This part carries a mower's blade motor and slides up and down to set the cut. Heights are from the motor's mounting face, on its axis, with the cut at its lowest.

The motor stands above that face: 60 mm across, 105 long, with a 22 x 2.5 mm pilot and four M5 holes on a 45 mm circle. It gives off about 22 W of heat. Its 8 mm shaft points down and needs an 8 x 22 x 7 lip seal. The blade's hub begins 11 mm below the face.

Guides of at least 70.3 mm bore run from 32 to 76 mm; the part must rest on their top and rise 35 mm, to a stop at 119 mm. A post, 41 mm off the axis, must keep it from turning; it tapers evenly from 9.8 mm across at its foot, at 56 mm, to 8.5 mm at the stop. An O-ring wipes the part from 48.5 to 52 mm, and a set screw presses it at 39 mm. The owner reads the height at the guides' lower edge, in 5 mm steps. Wet grass below, dry above; 6,000 a year.

The cup is a sliding fit, a seal face and the motor's main way to lose heat, which points to aluminium. Die casting gives the thin shape, and turning then finishes the outside, the collar and the pilot bore.

The outside is 69.9 mm across, 0.4 mm under the guides, and 80 mm long, so it fills all 44 mm of guide at both ends of travel. The wall thins from 4 mm at the floor to under 3 mm at the top, because the inside tapers to leave the die. The motor has at least 1 mm round it.

A collar 77 mm across and 8 mm thick lands on the guides at the lowest cut and meets the stop at the highest. A notch in it runs along the post. It shares the post's centre, 41 mm from the axis, because the cup has 0.2 mm of play toward the post. With its centre at 41.5 mm, the notch's wall would touch the post at the lowest cut, both 36.4 mm from the axis. The wall lies at 35.9 mm instead, which leaves a gap of 0.5 mm, and 0.3 mm when the play is used up. Below the 4 mm floor a boss, 30 mm across and 6 mm deep, makes room for pilot and seal in one 22 mm bore, and ends 1 mm above the hub. Seven turned rings, only 0.2 mm deep, are the scale.

CAD program (CadQuery, mm):

```python
"""Motor cup."""

import math
import cadquery as cq

FLOOR_Z = 106
BLADE_X = -99
CUT_RANGE = (25, 60)
CUP_RISE, CUP_D, CUP_LENGTH, CUP_FLOOR, CUP_COLLAR, CUP_BOSS = 25, 70, 80, 4, (77, 8), (30, 6)
TICK_PITCH, TICK_WIDTH, TICK_DEPTH = 5, 0.5, 0.2
SPINDLE_D = 60
SPINDLE_PILOT = 22
SPINDLE_PCD = 45
HOLDER_HEIGHT = 20
POST_X = BLADE_X + 41


def slope(degrees):
    return math.tan(math.radians(degrees))


CUP_TICKS = [FLOOR_Z - HOLDER_HEIGHT - CUP_RISE - height for height in range(CUT_RANGE[0], CUT_RANGE[1], TICK_PITCH)]

# The origin is on the axis, on the underside of the floor, 4 mm below the motor's mounting face.
r, top, (collar, _), (boss, drop) = CUP_D / 2 - 0.05, CUP_LENGTH + CUP_COLLAR[1], CUP_COLLAR, CUP_BOSS
inside, pilot = SPINDLE_D / 2 + 1, SPINDLE_PILOT / 2

cup = (
    cq.Workplane("XZ")
    .polyline([
        (pilot, CUP_FLOOR), (pilot, 0.5 - drop), (pilot + 0.5, -drop),  # the motor's pilot and the lip seal
        (boss / 2, -drop), (boss / 2 + 0.3, 0),
        (r - 1, 0), (r, 1), (r, CUP_LENGTH),
        (collar / 2, CUP_LENGTH), (collar / 2, top),
        (inside + 1.4, top), (inside, CUP_FLOOR),
    ])
    .close()
    .revolve(360, (0, 0, 0), (0, 1, 0))
)

# runs along the guide post
post_height = CUP_COLLAR[1] + 1
post = cq.Solid.makeCone(
    10.2 / 2, 10.2 / 2 + post_height * slope(2), post_height,
    pnt=cq.Vector(POST_X - BLADE_X, 0, top), dir=cq.Vector(0, 0, -1),
)
cup = cup.cut(cq.Workplane(obj=post))

# scale of the cutting height
for z in CUP_TICKS:
    tick = (
        cq.Workplane("XY", origin=(0, 0, z - TICK_WIDTH / 2))
        .circle(r + 1)
        .circle(r - TICK_DEPTH)
        .extrude(TICK_WIDTH)
    )
    cup = cup.cut(tick)

spindle_holes = (
    cq.Workplane("XY")
    .polarArray(SPINDLE_PCD / 2, 45, 360, 4)
    .circle(5.5 / 2)
    .extrude(CUP_FLOOR)
)

result = cup.cut(spindle_holes)
```
